- Ties the two tangs of a pliers handle together and anchors the return spring between them.
- Tangs: 2 mm plates with their inner faces 6 mm apart. Each has a 2.5 mm hole, countersunk at 90° to 4 mm on the outside.
- Spring: a hook of 0.9 mm wire pulls square to the axis with up to 30 N. It must stay midway between the tangs. The hook is open by 3.5 mm and is slipped on after the tangs are joined.
- A plastic sleeve is later driven over the tangs, so nothing may stand proud of their outer faces.
- The joint is permanent.
- 10,000 pieces a year, two in each tool.

It is a small shoulder rivet, headed from C10C wire and zinc plated. The 3.5 mm body is 6 mm long between its shoulders and sets the distance between the tangs. The 2.4 mm ends pass through the holes and are upset into the countersinks, flush with the outer faces, so the sleeve slides over them.

A neck, 2.9 mm across and 1.2 wide, is rolled into the middle. It holds the 0.9 mm wire centred, and the hook's 3.5 mm opening passes it with 0.6 to spare.

Strength is no issue: 30 N at mid-span bends the neck with 45 Nmm, or about 19 MPa. Soft steel is therefore chosen for riveting.

CAD program (FreeCAD, mm):

```python
"""Spacer. A shoulder rivet, set flush at both ends. It ties a lever's two tangs together and anchors the spring in its neck."""

import FreeCAD as App
import Part
from FreeCAD import Vector

SIDE_PLAY = 0.15
JAW_T = 10
SHEET = 2
JOGGLE = SHEET + SIDE_PLAY
SINK_D = 4
SPACER_D, SPACER_END, NECK_D, NECK_W = 3.5, 2.4, 2.9, 1.2
CHEEK_Z = JAW_T / 2 + SIDE_PLAY  # from mid-plane to a plate's inner face beside the jaw; the tangs lie one JOGGLE further in
TANG_Z = CHEEK_Z - JOGGLE

top, sink = TANG_Z + SHEET, (SINK_D - SPACER_END) / 2
half = [(NECK_D / 2, NECK_W / 2), (SPACER_D / 2, NECK_W / 2), (SPACER_D / 2, TANG_Z), (SPACER_END / 2, TANG_Z),
        (SPACER_END / 2, top - sink), (SINK_D / 2, top), (0, top)]
profile = [Vector(x, 0, z) for x, z in half + [(x, -z) for x, z in reversed(half)]]
spacer = Part.Face(Part.makePolygon(profile + profile[:1])).revolve(Vector(0, 0, 0), Vector(0, 0, 1), 360)

result = spacer
Part.show(result)
```
